Wanted: the axle for a small plastic roller that presses on the edge of a silicon wafer. It hangs from an aluminium arm, and service staff must be able to change the roller from below once the arm is off the gripper.

Take the arm's underside as zero, up as positive.

- The arm is 5.5 mm thick and has an M3 thread right through. Nothing may stand out above it.
- The roller is 3.4 mm high, with a 5 mm bore chamfered by 0.3 mm. It must turn freely and stay on.
- The wafer pushes sideways on the roller at -2.4 mm, with 6.5 N at most.
- A plate lies below at -6.5 mm, and a sensor stands 5 mm to one side of the axis.

The roller turns a little at each grip, 250 times an hour, without grease, in ISO class 3 air. The hand holds two, so we need 600 a year.

The pin is axle, screw and retainer in one, so the roller comes off with a single part. I turn it from 17-4PH: a hard journal, and no coating to shed particles.

- Journal: 4.95 mm, 0.05 mm under the roller's bore, and 3.5 mm long, for 0.1 mm of end play. Its end seats on the arm as a shoulder, so tightening can't pinch the roller.
- Stud: M3, 5.5 mm long, flush with the arm's top. A relief of 2.2 x 1.1 mm behind the thread lets the shoulder seat fully. The shape alone doesn't lock the stud, and the turning roller could work it loose, so it goes in with removable thread locker, applied afresh at each roller change.
- Head: 7 mm across, wider than the bore's 5.6 mm chamfer, and 1.5 mm high. It ends 1.5 mm above the plate. A 0.8 mm slot takes a screwdriver from below once the arm is off.

The relief is the weakest section. Even if the shoulder carried nothing, 6.5 N x 3.5 mm / (π x 2.2³ / 32) gives 22 MPa, far below the steel's strength.

CAD program (build123d, mm):

```python
"""Roller pin."""

from build123d import *

RELIEF_D, RELIEF_W = 2.2, 1.1  # behind a turned M3 thread
ARM_H = 5.5
ROLLER_H = 3.4
ROLLER_BORE = 5
ROLLER_PLAY, ROLLER_END_PLAY = 0.05, 0.1
AXLE_L, AXLE_HEAD_D, AXLE_HEAD_T, AXLE_SLOT = ROLLER_H + ROLLER_END_PLAY, 7, 1.5, 0.8
ON_FLOOR = (Align.CENTER, Align.CENTER, Align.MIN)
HANGING = (Align.CENTER, Align.CENTER, Align.MAX)


def half_section(*points):
    """The (radius, z) outline of a turned piece."""
    with BuildSketch(Plane.XZ) as section:
        Polygon(*points, align=None)
    return section.sketch


def stud_section(end):
    """An M3 stud with its relief, from a shoulder at z = 0 to its end."""
    core, crest, way = RELIEF_D / 2, 3 / 2, 1 if end > 0 else -1
    return half_section((0, 0), (core, 0), (core, way * RELIEF_W), (crest, way * RELIEF_W), (crest, end - way * (crest - core)), (core, end), (0, end))


with BuildPart() as pin:
    Cylinder((ROLLER_BORE - ROLLER_PLAY) / 2, AXLE_L, align=HANGING)
    revolve(stud_section(ARM_H), Axis.Z)
    with Locations((0, 0, -AXLE_L - AXLE_HEAD_T)):  # a slotted head
        Cylinder(AXLE_HEAD_D / 2, AXLE_HEAD_T, align=ON_FLOOR)
        Box(2 * AXLE_HEAD_D, AXLE_SLOT, AXLE_SLOT, align=ON_FLOOR, mode=Mode.SUBTRACT)

result = pin.part
```
